Bobbins with round bores of 16 to 20 mm and lengths of 30 to 60 mm must be centred and driven on the plain arbor of a coil winder, by a pair of identical loose pieces, one entering each end of the bore; 4,000 pieces are needed a year. The arbor's shank is 10 mm in diameter and 115 mm long, rises from the flat end of a 24 mm sleeve with a 0.8 mm root fillet, and ends in an M10 thread whose nut, 8.4 mm thick, clamps the whole stack. Heavy wire pulls with up to 80 N on a coil 80 mm across, so the pair has to pass 3.2 Nm to the bobbin, and users change bobbins by hand at the bench.

A cone fits every bore in the range without loose adapters. This one tapers from 24 to 14 mm over 14 mm, so it covers 16 to 20 mm with room at both ends. In a 20 mm bore each cone enters 8.4 mm, so two of them do not meet inside a 30 mm bobbin. The longest stack, a 60 mm bobbin with a 16 mm bore, takes 60 + 2 x 15.2 + 8.4 = 99 mm of the 115 mm shank.

The taper is about 20° to the axis. That wedges the bobbin as the nut tightens, yet is steep enough to let go when the nut is slackened. The drive is by friction alone, and its grip at 3.2 Nm is still to be tested.

Free-cutting steel suits a small piece turned 4,000 times a year. The 10.1 mm bore slides over shank and thread with little shake. Its mouth is countersunk to 12 mm at the wide end, so the cone clears the root fillet and sits flat on the sleeve.

CAD program (FreeCAD, mm):

```python
"""Arbor cone."""

import FreeCAD as App
import Part
from FreeCAD import Vector

CHAMFER = 0.5
CONE_D, CONE_TIP, CONE_L, CONE_RIM = 24, 14, 18, 4
CONE_BORE, CONE_MOUTH = 10.1, 12


def turned(outline):
    """A body of revolution from (diameter, z) corners."""
    points = [Vector(d / 2, 0, z) for d, z in outline]
    face = Part.Face(Part.makePolygon(points + points[:1]))
    return face.revolve(Vector(0, 0, 0), Vector(0, 0, 1), 360)


CONE = [(CONE_D - 2 * CHAMFER, 0), (CONE_D, CHAMFER), (CONE_D, CONE_RIM), (CONE_TIP, CONE_L)]
# through bore with a 90 degree countersink at the wide end
BORE = [(CONE_BORE, CONE_L), (CONE_BORE, (CONE_MOUTH - CONE_BORE) / 2), (CONE_MOUTH, 0)]

result = turned(CONE + BORE)
Part.show(result)
```
